Design the propeller that turns clockwise, seen from above, on a toy quadcopter. It should lift 20.5 g at 7,200 rpm and 32 g at 9,000 rpm, for no more than 3 mN m.

Heights are from the ground, on the rotor's axis. The steel shaft ends in a hexagon 2.5 mm across flats, top at z = 33.8, tapped M1.6. The screw is 4 mm long with a head 3.2 mm across and 1.3 mm high, and must not stand proud. Below, a gear's hub ends at z = 26.8; it must stay free when the screw is tight. A guard hoop of 44.9 mm inner radius surrounds the blades. Its spokes rise from z = 27.7 near the hub to 29 at the hoop, with bosses up to 28.2 at 8.5 mm radius.

It will strike furniture. Parents replace it, and must be able to tell it from the anticlockwise kind, which also fits. Under the body, two pips mark each arm that takes the clockwise kind, and one pip marks each of the others; the propeller's marks must match. 200,000 a year.

Blades that hit furniture should bend and recover, so I mould the propeller in PP.

Three blades reach a radius of 42.5 mm and leave about 2.5 mm to the hoop. They are widest near the hub, about 12 mm. Their pitch falls from about 22° there to 15° at the tip, with the straight leading edge high. Thickness goes from 1.2 mm at the root to 0.8 mm at the tip, and the edges keep 0.7 mm so that they fill and aren't sharp. Lift and torque are still to be measured.

The hub takes the shaft in a hexagonal socket of 2.55 mm. Its mouth opens to 3.1 mm, so the shaft finds its way in. A web of 1 mm between shaft and screw head is clamped by the screw, whose head sinks into a recess 1.7 mm deep. The stem ends at z = 27.4, 0.6 mm above the gear's hub, so it can't press on it.

Two pips under each blade mark the clockwise hand.

CAD program (FreeCAD, mm):

```python
"""Propeller B."""

import math
import FreeCAD as App
import Part
from FreeCAD import Vector

DRAFT = 1
LEAN = math.tan(math.radians(DRAFT))
PLAY = 0.1
LEAD_IN = 0.3
PIP_D, PIP_H, PIP_PITCH = 1.4, 0.3, 2.4  # one pip marks hand A and two mark hand B, under the blades and under the body at each arm
PIPS = {1: 1, -1: 2}
PROP_TOP, PROP_HUB_D, PROP_HUB_Z, PROP_NECK_Z, PROP_STEM_D, PROP_Z = 36.5, 6.3, 32.9, 32, 4.3, 27.4  # the stem stays clear of the wheel's hub when its screw is tight
PROP_RECESS_D, PROP_RECESS_H, PROP_WEB = 4.1, 1.7, 1
BLADE_LEAD, BLADE_TIP = 2.5, 42.3
BLADE_TRAIL = ((BLADE_TIP, -5.8), (11.5, -10.2), (1.8, -1.9))  # corners of the trailing edge
BLADE_ROUNDS = (3.6, 2.4, 8)  # leading tip, trailing tip, widest chord
BLADE_CHORD = (3, -3.7, -10.4)  # where the heights below are taken
BLADE_ROWS = (  # span, heights of the upper face, thickness in the middle
    (0, (36.3, 34, 29.9), 1.2), (13, (36.2, 34.3, 30.7), 1), (28, (36, 34.3, 31.1), 0.85), (44, (35.8, 34.3, 31.5), 0.8))
BLADE_EDGE, BLADE_PIP_X = 0.7, 8
PROP_CLEAR_D = 1.8
SOCKET_MOUTH_AF, SOCKET_MOUTH_H = 3.1, 0.6  # takes the shaft's hexagon at any angle and turns it into line
SHAFT_AF = 2.5
SHAFT_TOP = PROP_TOP - PROP_RECESS_H - PROP_WEB


def outline(points):
    return Part.Face(Part.makePolygon(points + points[:1]))


def pip(at):
    """A low round mark that hangs under a face."""
    return Part.makeCone(PIP_D / 2 - PIP_H, PIP_D / 2 + PIP_H, 2 * PIP_H, at - Vector(0, 0, PIP_H))


def hexagon(across_flats, z):
    radius = across_flats / 2 / math.cos(math.pi / 6)
    points = [Vector(radius * math.cos(k * math.pi / 3), radius * math.sin(k * math.pi / 3), z) for k in range(6)]
    return Part.makePolygon(points + points[:1])


def shaft_socket(mouth, floor):
    """The hexagon that takes the rotor shaft, with a tapered mouth."""
    snug, throat = SHAFT_AF + PLAY / 2, mouth + math.copysign(SOCKET_MOUTH_H, floor - mouth)
    return Part.makeLoft([hexagon(SOCKET_MOUTH_AF, mouth), hexagon(snug, throat), hexagon(snug, floor)], True, True)


def blade_plan(z, height):
    corners = [(BLADE_TIP, BLADE_LEAD), *BLADE_TRAIL[:2]]
    points = [(0, 0), (1, BLADE_LEAD), *corners, BLADE_TRAIL[2]][::-1]
    plan = outline([Vector(x, y, z) for x, y in points]).extrude(Vector(0, 0, height))
    for (x, y), radius in zip(corners, BLADE_ROUNDS):
        middle = Vector(x, y, z + height / 2)
        edge = min(plan.Edges, key=lambda e: e.CenterOfMass.distanceToPoint(middle))
        plan = plan.makeFillet(radius, [edge])
    return plan


def blade_line(span, heights, sink, edge_sink):
    """Three points across a blade, so far under its upper face in the middle and at the edges."""
    return [Vector(span, y, z - drop) for y, z, drop in zip(BLADE_CHORD, heights, (edge_sink, sink, edge_sink))]


def propeller_body(hand):
    """The anticlockwise propeller, with the pips of this hand."""
    sections = []
    for span, heights, thickness in BLADE_ROWS:
        upper, lower = blade_line(span, heights, 0, 0), blade_line(span, heights, thickness, BLADE_EDGE)
        sections.append(Part.Wire([
            Part.Arc(*upper).toShape(),
            Part.makeLine(upper[-1], lower[-1]),
            Part.Arc(*lower[::-1]).toShape(),
            Part.makeLine(lower[0], upper[0])]))
    blade = Part.makeLoft(sections, True, False, False, 8)
    blade = blade.common(blade_plan(PROP_Z, PROP_TOP - PROP_Z))
    pips = []
    for k in range(PIPS[hand]):
        x = BLADE_PIP_X + k * PIP_PITCH
        inside = blade.common(Part.makeLine(Vector(x, 0, PROP_Z), Vector(x, 0, PROP_TOP)))
        under = Vector(x, 0, min(v.Z for v in inside.Vertexes))
        pips.append(pip(under))
    blade = blade.multiFuse(pips)

    hub_r, stem_r, recess_r = PROP_HUB_D / 2, PROP_STEM_D / 2, PROP_RECESS_D / 2
    profile = [(0, PROP_Z), (stem_r, PROP_Z), (stem_r + (PROP_NECK_Z - PROP_Z) * LEAN, PROP_NECK_Z), (hub_r, PROP_HUB_Z),
               (hub_r, PROP_TOP - LEAD_IN), (hub_r - LEAD_IN, PROP_TOP), (0, PROP_TOP)]
    hub = outline([Vector(x, 0, z) for x, z in profile]).revolve(Vector(0, 0, 0), Vector(0, 0, 1), 360)
    blades = [blade.rotated(Vector(0, 0, 0), Vector(0, 0, 1), angle) for angle in (0, 120, 240)]
    propeller = hub.multiFuse(blades).removeSplitter()
    propeller = propeller.cut(Part.makeCylinder(recess_r, PROP_RECESS_H + 1, Vector(0, 0, PROP_TOP - PROP_RECESS_H)))
    propeller = propeller.cut(Part.makeCylinder(PROP_CLEAR_D / 2, PROP_TOP - PROP_Z + 2, Vector(0, 0, PROP_Z - 1)))
    return propeller.cut(shaft_socket(PROP_Z, SHAFT_TOP))


def make_propeller_b():
    return propeller_body(-1).mirror(Vector(0, 0, 0), Vector(0, 1, 0))


result = make_propeller_b()
Part.show(result)
```
